At each end of an instrument's screen hinge, the steel friction insert would be left visible and open to dirt. A cap has to close each end: the bracket's plastic arm has a bore there of 11.1 mm diameter and 1.5 mm depth, and the insert's 8.1 mm housing ends level with the floor of that bore. The cap carries no load, does not turn, and is never removed in service, but it is touched and rubbed in a carrying bag. With two in each instrument, 6,000 are needed a year.

A cap that is touched and rubbed but carries nothing can be a plain disc. At 6,000 a year it is turned from 6061-T6 aluminium bar and parted off, which needs no mould and leaves a clean face that does not wear through like paint.

The disc is 11 mm across, which leaves 0.1 mm in the bore for adhesive. Glue suits a part that never comes off. It holds on the ring of plastic round the insert, about 1.5 mm wide.

The cap is 2 mm thick, so its rim stands 0.5 mm out of the 1.5 mm bore. A dish 8 mm wide and 0.5 mm deep brings the middle level with the arm's end. The rim's outer edge has a 0.3 mm chamfer, so that it does not catch on cloth or fingers.

The model, in CadQuery:

```python
"""Pivot cap."""

import cadquery as cq

CAP = (11, 1.5)

result = (
    cq.Workplane("XY")
    .circle(CAP[0] / 2)
    .extrude(CAP[1] + 0.5)
    .faces(">Z")
    .edges()
    .chamfer(0.3)
    .cut(cq.Workplane("XY", origin=(0, 0, CAP[1])).circle(8 / 2).extrude(0.5))
)
```
